The last shaft of a toy gearbox must turn a gear and a pinion together, at about 40 rpm in normal running. Measured from the body's middle plane, the gear's outer face is at 5.6 mm and takes 32 N at its teeth, and the pinion sits from 11 to 17.2 mm and takes 37 N; moulded journal pieces at both ends have sockets that bottom at 21 mm on either side. Between gear and pinion another wheel, 18.8 mm across, turns 11.25 mm from the shaft's axis, and a child twisting the toy's wheel puts 262 N mm through this shaft; the yearly need is 100,000, and no sharp end may remain.

The passing wheel leaves a radius of 11.25 − 9.4 = 1.85 mm. A hexagon 2.5 mm across flats has corners at 1.44 mm, so it clears by 0.4 mm and drives everything on it without pins or cut flats.

At that size plastic would fail. Torsion alone is 262/(0.188 × 2.5³) = 89 MPa. If both tooth loads pushed the same way, they would bend the shaft with about 480 N mm, or 300 MPa. Drawn stainless wire bears that, but soft annealed bar might bend.

The wire comes in the finished section, so it is only straightened from the coil and cut to 42 mm, which bottoms in both sockets. Tumbling takes off the sharp ends. There is no turning or milling to pay for.

The part in OpenSCAD (millimetres):

```openscad
// Output shaft. Z runs along it from one end, so the body's middle plane is at Z = 21.

$fn = 96;

SHAFT_KEY = 2.5;
SHAFT_L = 42;

module hexagon(across_flats) {
    circle(d = across_flats / cos(30), $fn = 6);
}

linear_extrude(SHAFT_L)
    hexagon(SHAFT_KEY);
```
